Design one rim for all four wheels of a 1.2 kg indoor racing car. It has to look like a car wheel. Yearly need: 8,000.

Distances are from the wheel's middle plane, outward positive. A 12 mm hexagon drives it, with its end face at +1 mm. On the front wheels an M4 stud stands 8 mm out of that face and takes a 0.5 mm washer, 8 mm across, and a lock nut 5 mm high, tightened to 0.4 N m. The rear ones have an M4 pan head screw.

The rubber tyre has two beads of 47.7 mm bore, lying 8.8 to 11 mm either side of the middle. They should be stretched about 3 % and must not creep sideways. At the front, steering parts reach into the rim from inboard, up to 18 mm from the axle. Owners fit tyres by hand.

At 8,000 a year a mould pays, and ABS both moulds well and takes the bright plating that gives the look.

The socket is 12.2 across flats and 4 deep. Its floor is a web, 2.5 mm thick under the washer and 1.8 mm at its thinnest, just outside the collar round the washer. With the washer and nut the 2.5 mm uses up exactly the stud's 8 mm. A nut at 0.4 N m pulls about 500 N, which is 14 MPa under the washer.

The tyre seat is 49.2 mm across, 3 % over the beads. Each bead lies between a 52 mm lip and a rib 1 mm high, so it cannot walk inward or off. These grooves need two slides in the mould.

Ten spokes, about 3 mm wide at the hub and 3.7 at the barrel, form a dish that opens outward. The barrel stays hollow inboard, over 45 mm across, and clears the steering parts. Windows and barrel have 1 to 1.5 degrees of draft.

The part in build123d (millimetres):

```python
"""Rim. z is outward from the wheel's middle plane."""

import math
from build123d import *

HEX_AF, SOCKET_Z, SOCKET_DEEP, SEAT_Z, HUB_R = 12, 1, 4, 3.5, 8.3
RIM_R, RIM_HALF, BEAD_R, LIP_Z, BARREL_R = 26, 13, 24.6, 11, 22.6
SPOKES, SPOKE_ROOT, SPOKE_TIP = 10, 2.9, 4
DISH_FRONT = [(5.3, 2.8), (14, 7.4), (21.3, 12.9)]
DISH_BACK = [(HUB_R, 1), (15, 4.8), (BARREL_R + 0.6, 10)]

half_angle = math.pi / SPOKES
window = [(x, x * math.tan(half_angle) - wide / 2 / math.cos(half_angle)) for x, wide in ((HUB_R + 0.1, SPOKE_ROOT + 0.4), (RIM_R, SPOKE_TIP + 0.4))]
mouth = SOCKET_Z - SOCKET_DEEP
bead = [(RIM_R, RIM_HALF - 0.3), (RIM_R, LIP_Z + 0.1), (BEAD_R, LIP_Z), (BEAD_R, 8.7), (BEAD_R + 1, 8.5), (BEAD_R + 1, 7.5), (BEAD_R, 7.3)]
with BuildPart() as part:
    with BuildSketch(Plane.XZ):  # hub and dish
        with BuildLine():
            ThreePointArc(*DISH_FRONT)
            Polyline(DISH_FRONT[-1], (BEAD_R, DISH_FRONT[-1][1]), (BEAD_R - 0.2, LIP_Z), DISH_BACK[-1])
            ThreePointArc(*DISH_BACK)
            Polyline(DISH_BACK[0], (HUB_R - 0.1, mouth), (2.1, mouth), (2.1, SEAT_Z), (4.2, SEAT_Z), (4.3, SEAT_Z + 1), (5.2, SEAT_Z + 1), DISH_FRONT[0])
        make_face()
    revolve(axis=Axis.Z)
    with BuildSketch(Plane.XY.offset(mouth)):  # windows between the spokes
        with PolarLocations(0, SPOKES):
            Polygon(*window, *[(x, -y) for x, y in reversed(window)], align=None)
    extrude(amount=RIM_HALF - mouth + 1, taper=-1, mode=Mode.SUBTRACT)
    with BuildSketch(Plane.XZ):  # barrel, lips and bead ribs
        Polygon((BEAD_R - 0.3, RIM_HALF), (RIM_R - 0.3, RIM_HALF), *bead, *[(r, -z) for r, z in reversed(bead)], (RIM_R - 0.3, -RIM_HALF),
                (BARREL_R + 0.6, -RIM_HALF), (BARREL_R, DISH_BACK[-1][1]), (BARREL_R + 0.1, 11.5), (BEAD_R - 0.7, 11.7), align=None)
    revolve(axis=Axis.Z)
    with BuildSketch(Plane.XY.offset(SOCKET_Z)):  # hexagon socket
        RegularPolygon(HEX_AF / 2 + 0.1, 6, major_radius=False)
    extrude(amount=-SOCKET_DEEP, mode=Mode.SUBTRACT)
    chamfer(part.faces().filter_by(Plane.XY).filter_by_position(Axis.Z, mouth - 0.01, mouth + 0.01)[0].inner_wires()[0].edges(), 0.3)

result = part.part
```
